Please design the support that holds a sensor bracket at a set distance from the wall of a robot's column. It is visible. One a year, indoors.

All distances are from the wall's outer face. An M6 stud sticks out to 26.5 mm; its own washer and nut take up the first 6.8 mm. The bracket is 8 mm thick acrylic with a 4.5 mm hole in line with the stud, and its near face must sit at 44.5 mm. An M4 screw comes through it from outside and reaches 5 mm past that face. The distance must be adjustable by about a millimetre at assembly and then lock.

The load is small: the drag of a rotary sensor and an occasional pull on its cable. A spanner must get a hold on it.

The post is a long nut: M6 at one end for the stud, M4 at the other for the bracket's screw. I make it from 13 mm hexagon bar in free-cutting 303 stainless, so a spanner fits and it needs no coating.

It is 28 mm long, so its foot stands 16.5 mm from the wall. That leaves 9.7 mm above the stud's nut for a thin lock nut. The stud enters 10 mm; the thread is 11.5 mm deep, and the difference is there for adjustment.

The M4 thread is 6.5 mm deep for a 5 mm screw reach. With both depths held to this, the two drill points stay 0.7 mm apart.

The last 6 mm are turned to a 12 mm neck, which gives the bracket a round seat. The hexagon's 22 mm are chamfered at both ends like a nut.

The acrylic sets the size of that seat, and so of the bar. At 0.6 N m, the robot's usual torque for M4, the screw pulls with about 750 N. A 9 mm neck on 10 mm bar would bear on only 48 mm² round the 4.5 mm hole and press with 16 MPa, twice the 8 MPa that I allow the plastics. The 12 mm neck bears on 97 mm² and presses with 7.7 MPa. So tighten this screw to 0.6 N m like the others, with a threadlocker that is safe on acrylic.

CAD program (OpenSCAD, mm):

```openscad
// Stud post. Z = 0 is its foot, 16.5 mm from the wall's outer face; Z points away from the wall.

$fn = 96;
eps = 0.01;

PITCH = [[2, 0.4], [3, 0.5], [4, 0.7], [5, 0.8], [6, 1]];
STUD_POST_L = 28;
STUD_HEX_AF = 13;
STUD_HEX_L = 22;
STUD_NECK = 12;  // wide enough to keep the bracket's acrylic under 8 MPa at 0.6 N m

module hexagon(across_flats, h) {
    linear_extrude(h)
        circle(r = across_flats / 2 / cos(30), $fn = 6);
}

// A tapped blind hole, going up from its mouth at Z = 0.
module tapped(d, depth) {
    pitch = lookup(d, PITCH);
    r = d / 2;
    core = (d - pitch) / 2;
    full = depth + 4 * pitch;
    rotate_extrude()
        polygon([
            [0, -eps], [r, -eps],
            [r, depth], [core, depth],
            [core, full], [0, full + 0.6 * core]
        ]);
}

STUD_CROWNS = [
    for (p = [[-0.25, 0], [1.25, 1.5], [1.25, STUD_HEX_L - 1.5], [-0.25, STUD_HEX_L]])
        [STUD_HEX_AF / 2 + p[0], p[1]]
];  // its hexagon is chamfered like a nut

module post() {
    difference() {
        union() {
            intersection() {
                hexagon(STUD_HEX_AF, STUD_HEX_L);
                rotate_extrude()
                    polygon(concat([[0, 0]], STUD_CROWNS, [[0, STUD_HEX_L]]));
            }
            translate([0, 0, STUD_HEX_L - 1])
                cylinder(d = STUD_NECK, h = STUD_POST_L - STUD_HEX_L + 1);
        }
        tapped(6, 11.5);
        translate([0, 0, STUD_POST_L])
            rotate([180, 0, 0])
                tapped(4, 6.5);
    }
}

post();
```
